- Needed: the driving piece that a motor turns inside a harmonic reducer, forcing a flexible ball bearing, and the toothed cup round it, into an oval.
- Motor shaft: 8 mm, with a 3 mm key to DIN 6885. It alone locates the piece, along the axis too.
- Bearing: inner race 25.07 mm bore, 6.35 mm wide, from 0 (output end) to 6.35 mm (motor end). Its outside has 0.01 mm of diametral play in the cup. The cup must rise 0.29 mm on the long axis and fall as much on the short one.
- A flat retaining ring presses on the race at 0. It has a 13.4 mm bore and four M2.5 screws on 20 mm, at 45° to the long axis, reaching 3.5 mm past 0.
- Room: from -7.75 to +20 mm.
- Torque: 0.9 Nm at worst, up to 3,000 rpm.
- It must come out from the motor side for service.

One rigid piece does the whole job: oval, shoulder and hub. With the motor's bearings locating it, a coupling would only add parts and play.

The oval is 25.67 x 24.49 mm. Its lift is 0.295 mm, as half of the bearing's 0.01 mm slide has to be made up. It is 0.1 mm shorter than the race, so the retaining ring grips the race and not the cam. A 27.5 mm disc is the shoulder on the motor side.

I turn it from toughened 42CrMo4 and finish-mill the oval in the same holding as the bore, so the two run true. The keyway is broached right through the 17.6 mm bore.

The hub is 13 mm across, which leaves 0.9 mm of metal at the keyway's corners. That is enough here: 0.9 Nm puts only 225 N on the key. Two M2.5 set screws fix it along the shaft, and two M3 threads in the disc let it be drawn out.

The model, in CadQuery:

```python
"""Wave cam. Hub, cover disc and oval cam in one, with the keyway on +X."""

from math import radians, tan
import cadquery as cq

EDGE = 0.3  # chamfer on edges, bores and spigots
FINE_EDGE = 0.15  # chamfer on threads
DRILL_POINT = 118
PITCH = {2.5: 0.45, 3: 0.5, 4: 0.7}  # ISO coarse threads
WAVE = 0.29  # how far the cup's rim is lifted on the long axis, and falls on the short one, in the plane of the balls
WAVE_BORE = 25.07
WAVE_W = 6.35
WAVE_GRIP, WAVE_SLIP = 0.01, 0.01  # a light press on the cam, which takes up the balls' play, and a slide in the cup
WAVE_NIP = 0.1  # the cam is this much shorter than the inner race, so the retainer clamps the race
DISC_D, DISC_T, DISC_EDGE = 27.5, 1, 0.2
HUB_D, HUB_H, HUB_FILLET = 13, 4, 0.4
TAIL_D, TAIL_L = HUB_D, 6.25
SHAFT_D, KEY_W, KEY_ACROSS = 8, 3, 9.4  # H7 bore with a DIN 6885 keyway for the motor shaft
SET_M = 2.5
SET_ANGLES = (90, 180)
PULL_PCD, PULL_HOLES, PULL_M, PULL_ANGLE = 18.5, 2, 3, -35  # for drawing the wave generator out
RETAINER_PCD = 20
RETAINER_SCREWS = 4
RETAINER_M = 2.5
RETAINER_THREAD_L = 4.2
OVAL_ANGLE = PULL_ANGLE + 90  # the long axis, from the keyway
RETAINER_TURN = OVAL_ANGLE + 180 / RETAINER_SCREWS
CAM_R = (WAVE_BORE + WAVE_GRIP) / 2
CAM_LIFT = WAVE + WAVE_SLIP / 2  # it makes up for the slide
DISC_TOP = WAVE_W + DISC_T
HUB_END = DISC_TOP + HUB_H
SET_AT = DISC_TOP + HUB_H / 2


def tap_drill(m):
    return m - PITCH[m]


def drill_depth(m, thread_l):
    """A blind hole's full diameter goes two pitches past its thread."""
    return thread_l + 2 * PITCH[m]


def drilled(d, depth, m=0, thread_l=0):
    """The room of a drilled hole below z = 0 with a chamfered mouth, tapped M m over thread_l."""
    r, mouth_r = d / 2, max(d, m) / 2
    thread_end = [(r, -thread_l), (mouth_r, -thread_l)] if m else []
    tip = depth + r / tan(radians(DRILL_POINT / 2))
    points = [(0, 0), (0, -tip), (r, -depth), *thread_end, (mouth_r, -FINE_EDGE), (mouth_r + FINE_EDGE, 0)]
    return cq.Workplane("XZ").polyline(points).close().revolve(360, (0, 0, 0), (0, 1, 0))


def blind_thread(m, length):
    return drilled(tap_drill(m), drill_depth(m, length), m, length)


bore, tail, disc, hub = SHAFT_D / 2, TAIL_D / 2, DISC_D / 2, HUB_D / 2
thread = blind_thread(RETAINER_M, RETAINER_THREAD_L).rotate((0, 0, 0), (1, 0, 0), 180).val()

# Finish-milled and graded by its long axis, as the grinder does only rounds and flats
oval = (
    cq.Workplane("XY", origin=(0, 0, WAVE_NIP))
    .ellipse(CAM_R + CAM_LIFT, CAM_R - CAM_LIFT, rotation_angle=OVAL_ANGLE)
    .extrude(WAVE_W - WAVE_NIP)
    .faces("<Z")
    .edges()
    .chamfer(EDGE)
)
section = (
    cq.Workplane("XZ")
    .moveTo(0, -TAIL_L)
    .lineTo(tail - EDGE, -TAIL_L)
    .lineTo(tail, -TAIL_L + EDGE)
    .lineTo(tail, WAVE_W)
    .lineTo(disc, WAVE_W)
    .lineTo(disc, DISC_TOP - DISC_EDGE)
    .lineTo(disc - DISC_EDGE, DISC_TOP)
    .lineTo(hub + HUB_FILLET, DISC_TOP)
    .tangentArcPoint((hub, DISC_TOP + HUB_FILLET), relative=False)
    .lineTo(hub, HUB_END - EDGE)
    .lineTo(hub - EDGE, HUB_END)
    .lineTo(0, HUB_END)
    .close()
)
cam = (
    oval.union(section.revolve(360, (0, 0, 0), (0, 1, 0)))
    .faces(">Z")
    .workplane(origin=(0, 0, HUB_END))
    .hole(SHAFT_D)
    .faces("<Z or >Z")
    .edges(cq.selectors.RadiusNthSelector(0))
    .chamfer(EDGE)
)
keyway = (
    cq.Workplane("XY", origin=(0, 0, -TAIL_L))
    .rect(KEY_ACROSS - bore, KEY_W, centered=(False, True))
    .extrude(HUB_END + TAIL_L)
)
cam = (
    cam.cut(keyway)
    .copyWorkplane(cq.Workplane("XY", origin=(0, 0, DISC_TOP)))
    .polarArray(PULL_PCD / 2, PULL_ANGLE, 360, PULL_HOLES)
    .cskHole(PULL_M, PULL_M + 2 * FINE_EDGE, 90, depth=DISC_TOP)
)
cam = cam.cut(
    cq.Workplane("XY", origin=(0, 0, WAVE_NIP))
    .polarArray(RETAINER_PCD / 2, RETAINER_TURN, 360, RETAINER_SCREWS)
    .eachpoint(lambda loc: thread.moved(loc), True)
)
for angle in SET_ANGLES:
    set_hole = cq.Workplane("YZ", origin=(0, 0, SET_AT)).circle(SET_M / 2).extrude(HUB_D)
    cam = cam.cut(set_hole.rotate((0, 0, 0), (0, 0, 1), angle))

result = cam
```
